- Cables rise through a turning steel table and must not chafe. This part lines their way and turns with the table, ±180°, while the cables are held below.
- Datum: the table's top face.
- Table: a recess 25.2 mm across and 3 deep, then a 23 mm bore down to −31.9.
- Fixed plate below the table, its face at −32.5; no contact allowed. The cables come in through its 15 mm slot and 24 mm hole.
- Arm on top of the table: 7 mm thick, with a 17 mm bore.
- Cables: two of 4.5 mm, and room for a third.
- No fasteners; it must stay in place once the arm is screwed down.
- Dry, indoors, up to 450°/s.
- 60 needed a year.

Cables that twist against a wall want it smooth and slippery, so the liner is turned from acetal. One piece covers the edges of both table and arm.

A flange 25 × 2.9 mm lies in the table's recess. The arm shuts it in with 0.1 mm of play, so no screw is needed. Above it a 16.9 mm sleeve lines the arm's bore and ends flush with its top.

Below, a 22.9 mm tail reaches to −32.3. That covers the hub's end by 0.4 mm and stays 0.2 mm off the fixed plate. The tail's wall is 1.5 mm, giving a 19.9 mm bore where the cables bend in. A cone narrows it to 15 mm at the top, still wide enough for three cables. The mouths are chamfered, so that no sharp edge meets a jacket.

CAD program (FreeCAD, mm):

```python
"""Cable liner. It lines the whole bore and stands out of the hub's end; its flange lies in the table's recess, shut in by the arm. z = 0 is the recess's floor, 3 below the table's top face."""

import FreeCAD as App
import Part
from FreeCAD import Vector

EDGE = 0.5  # chamfer in the tail's mouth
LEAD_IN = 0.3  # chamfer round both ends and in the top mouth
TABLE_TOP = 32.5
TABLE_BORE = 23
OPTIC_DEEP = 3
RING_BOTTOM = 0.2
FOOT_T = 7
CABLE_BORE = 15
LINER_D = 16.9
LINER_FLANGE = (25, OPTIC_DEEP - 0.1)
LINER_TAIL, LINER_WALL = (TABLE_BORE - 0.1, TABLE_TOP - OPTIC_DEEP - RING_BOTTOM), 1.5


def turned(*profile):
    """A solid of revolution about z from (diameter, z) corners."""
    points = [Vector(d / 2, 0, z) for d, z in profile]
    face = Part.Face(Part.makePolygon(points + points[:1]))
    return face.revolve(Vector(0, 0, 0), Vector(0, 0, 1), 360)


LINER_L = OPTIC_DEEP + FOOT_T


def liner_tail():
    """(diameter, z) from the tail's end: the outside up to the flange, and the bore."""
    c, e, (d, length), (flange, t) = LEAD_IN, EDGE, LINER_TAIL, LINER_FLANGE
    bore = d - 2 * LINER_WALL
    return [(d - 2 * c, -length), (d, c - length), (d, 0), (flange, 0), (flange, t)], [(bore + 2 * e, -length), (bore, e - length), (bore, -6), (CABLE_BORE, -1)]


def liner_sleeve():
    """(diameter, z) from the top down to the flange."""
    return [(LINER_D - 2 * LEAD_IN, LINER_L), (LINER_D, LINER_L - LEAD_IN), (LINER_D, LINER_FLANGE[1])]


outside, bore = liner_tail()

result = turned(*outside, *reversed(liner_sleeve()), (CABLE_BORE + 2 * LEAD_IN, LINER_L), (CABLE_BORE, LINER_L - LEAD_IN), *reversed(bore))
Part.show(result)
```
